Beside and behind the seats of an open two-seater, bare frame shows between the doorway and the luggage space. One flat-looking panel a side is to hide it: ten a year.

Datum: front axle x = 0, car's middle y = 0, ground z = 0.
- Space between y 658, where beams and gussets end, and y 677, where a frame wall begins. Four bolt tips on that wall, at x 2878 and 2982, z 875 and 1025, reach in to y 663.
- Stands on the cabin floor, z 338, from x 1200 to the rear bulkhead at x 2370, then on the luggage floor, z 838, back to about x 3440.
- A front panel, of ABS and starting at x 480, meets it at x 1200 with a seam of 1.2; a leaning upper panel begins at z 1170.
- The doorway's edge runs through (1200, 420), (1750, 424), (1838, 484), (1982, 765), (2126, 1040), (2294, 1126) and (2452, 1166).
- Touched by hands, knees and cases; carries no frame load. No visible screws. Painted.

The panel only covers, and all its neighbours lie along one plane. So it stays flat: 4 mm ABS sheet, cut on a router and painted. A laser would melt its edge and give off poisonous fumes. It needs no tool, and it has no cold metal surface where riders touch it.

It fills y 658 to 662, against the ends of the beams, and leaves 15 mm to the frame wall behind, but only 1 mm to the bolt tips on it. The outline is 2,236 long and 826 high, which comes out of one 2,440 x 1,220 sheet, so there is no joint in view.

The lower edge steps from the cabin floor to the luggage floor at the bulkhead, and is bonded to both. The front upper edge follows the doorway. The top is straight at z 1170, where the leaning panel is bonded on and stiffens it. Between these edges the sheet is free and gives under a hand. So that it doesn't touch those bolt tips, a pad of firm closed-cell foam backs it there: 160 long, 200 high and 15 thick, glued to the frame wall, with a 26 mm hole round each bolt and its nut.

The sheet needs room to grow. ABS gains about 0.067 mm per metre and kelvin on the aluminium floors. With 40 K of sun, the 1,166 mm ahead of the bulkhead grow 3.1 mm too long and the front panel 1.9 mm. With a seam of only 1.2 mm between them, the sheet would bow or tear its bond. So its front edge stands 4 mm back, at x 1204, and both lower edges stand 6 mm above the floors, on a bead of elastic adhesive that gives with the sheet. The seam is 5.2 mm wide before the sun warms it, not the 1.2 of the brief, which the front panel's growth alone would close.

So that no frame shows through the seam, the front panel's designer is asked for a strip of ABS behind it, 2 mm thick, 40 wide and 80 high. Its front 20 mm are bonded to the front panel's back, and the rest is loose behind this sheet. The bead starts at x 1220, where the strip ends, so that it doesn't hold the strip.

The model, in build123d, is of the sheet alone, without the pad, the bead and the strip:

```python
"""Quarter trim, drawn lying flat: X is the car's x and Y its height z, both from the brief's datum; Z runs across the car from the sheet's middle, at y 660."""

import math
from bisect import bisect
from functools import cache
from itertools import accumulate
from build123d import *

ARCH_Z = 360
SILL_SEAM = 440
DOOR_EDGE = [  # x, z of the skin's edge and of the liner's inner edge
    (493, 1052, 618, 1052), (572, 1112, 640, 1102), (672, 1168, 700, 1140), (793, 1228, 812, 1194), (1040, 1339, 1054, 1304), (1291, 1416, 1300, 1380), (1541, 1450, 1545, 1413),
    (1890, 1457, 1890, 1420), (2239, 1443, 2236, 1407), (2520, 1413, 2512, 1379), (2610, 1385, 2590, 1356), (2699, 1312, 2672, 1294), (2760, 1252, 2716, 1252), (2767, 1228, 2724, 1236),
    (2745, 1214, 2708, 1226), (2621, 1182, 2606, 1202), (2463, 1143, 2452, 1166), (2306, 1101, 2294, 1126), (2218, 1068, 2190, 1092), (2170, 1026, 2126, 1040), (2111, 912, 2062, 925),
    (2031, 747, 1982, 765), (1953, 577, 1900, 600), (1884, SILL_SEAM, 1838, 484), (1846, 386, 1806, 445), (1780, 356, 1750, 424), (1560, 350, 1560, 420), (1200, 346, 1200, 420),
    (900, 344, 900, 420), (800, 348, 840, 426), (745, 380, 795, 450), (706, SILL_SEAM, 765, 490), (648, 547, 718, 570), (591, 662, 668, 675), (533, 778, 622, 785), (477, 897, 596, 890),
    (454, 970, 596, 965), (462, 1015, 604, 1012)]
TRIM_T = 4
TRIM_KNEE = 1170
CABIN_X = (480, 2370)
FLOOR_Z = 335
FLOOR_T = 3
WALL_T = 6
WHEELHOUSE_R = CABIN_X[0] - WALL_T
LUGGAGE_Z = ARCH_Z + WHEELHOUSE_R
LUGGAGE_T = 4


def curve(table):
    """The natural cubic spline through (t, value) pairs, run on straight beyond its ends."""
    ts, vs = zip(*table)
    bend, carry = [0.0] * len(ts), [0.0] * len(ts)
    for i in range(1, len(ts) - 1):
        a, b = ts[i] - ts[i - 1], ts[i + 1] - ts[i]
        pivot = 2 * (a + b) - a * carry[i - 1]
        carry[i] = b / pivot
        bend[i] = (6 * ((vs[i + 1] - vs[i]) / b - (vs[i] - vs[i - 1]) / a) - a * bend[i - 1]) / pivot
    for i in range(len(ts) - 2, 0, -1):
        bend[i] -= carry[i] * bend[i + 1]

    def value(t):
        i = min(max(bisect(ts, t) - 1, 0), len(ts) - 2)
        h = ts[i + 1] - ts[i]
        b = (t - ts[i]) / h
        a = 1 - b
        return a * vs[i] + b * vs[i + 1] + ((max(a, 0) ** 3 * (b > 0) + (b <= 0) - a) * bend[i] + (max(b, 0) ** 3 * (a > 0) + (a <= 0) - b) * bend[i + 1]) * h * h / 6
    return value


def traced(rows, per=4, closed=False):
    """Rows on a smooth line through the given ones, so many to a span."""
    rows = [*rows[-3:], *rows, *rows[:4]] if closed else rows
    run = [0, *accumulate(math.dist(a, b) ** 0.75 for a, b in zip(rows, rows[1:]))]
    lines = [curve(list(zip(run, column))) for column in zip(*rows)]
    steps = [a + (b - a) * k / per for a, b in zip(run, run[1:]) for k in range(per)] + run[-1:]
    return [tuple(line(t) for line in lines) for t in (steps[3 * per:-3 * per - 1] if closed else steps)]


def outline(points, r=0):
    """A flat face; a corner is rounded by its third number, or by r."""
    corners = []
    for before, p, after in zip(points[-1:] + points, points, points[1:] + points[:1]):
        c, radius = Vector(p[:2]), p[2] if len(p) > 2 else r
        a, b = ((Vector(q[:2]) - c).normalized() for q in (before, after))
        half = math.radians(a.get_angle(b)) / 2
        run = radius / math.tan(half)
        corners.append((c + a * run, c + (a + b).normalized() * (radius / math.sin(half) - radius), c + b * run) if run > 0.01 else (c,))
    edges = []
    for corner, following in zip(corners, corners[1:] + corners[:1]):
        if len(corner) > 1:
            edges.append(Edge.make_three_point_arc(*corner))
        edges.append(Edge.make_line(corner[-1], following[0]))
    return Face(Wire(edges))


def prism(points, z0, z1, r=0, mode=Mode.ADD):
    extrude(Pos(0, 0, z0) * outline(points, r), z1 - z0, dir=(0, 0, 1), mode=mode)


def plate(points, t, r=0, mode=Mode.ADD):
    prism(points, -t / 2, t / 2, r, mode)


def holes(d, points, z=(-2000, 2000)):
    add([Solid.make_cylinder(d / 2, z[1] - z[0], Plane((x, y, z[0]))) for x, y in points], mode=Mode.SUBTRACT)


def flat_piece(points, t, r=0, drilled=(), windows=()):
    """A plate about its middle plane, with windows, and holes as (diameter, points)."""
    with BuildPart() as piece:
        plate(points, t, r)
        for window in windows:
            plate(window, t, mode=Mode.SUBTRACT)
        for d, centres in drilled:
            holes(d, centres)
    return piece.part


TRIM_FOOT = FLOOR_Z + FLOOR_T


def door_opening(first, last):
    """The liner's inner edge in side view, between two rows of the door edge."""
    rows = traced(DOOR_EDGE, 2, closed=True)
    return [rows[i][2:] for i in range(2 * first, 2 * last + 1)]


TRIM_SEAM = 27
GROWTH_GAP = 4  # the front edge stands back so far, as the sun makes the sheet and the front panel grow toward each other
GLUE_LINE = 6  # both lower edges stand on a bead of elastic adhesive of this height


@cache
def make_quarter_trim():
    edge, foot, floor = door_opening(16, TRIM_SEAM), TRIM_FOOT + GLUE_LINE, LUGGAGE_Z + LUGGAGE_T + GLUE_LINE
    front = edge[-1][0] + GROWTH_GAP
    return flat_piece([(front, foot), (CABIN_X[1], foot), (CABIN_X[1], floor), (3440, floor), (3420, 1030), (3270, TRIM_KNEE), (edge[0][0], TRIM_KNEE), *edge[:-1], (front, edge[-1][1])], TRIM_T)


result = make_quarter_trim()
```
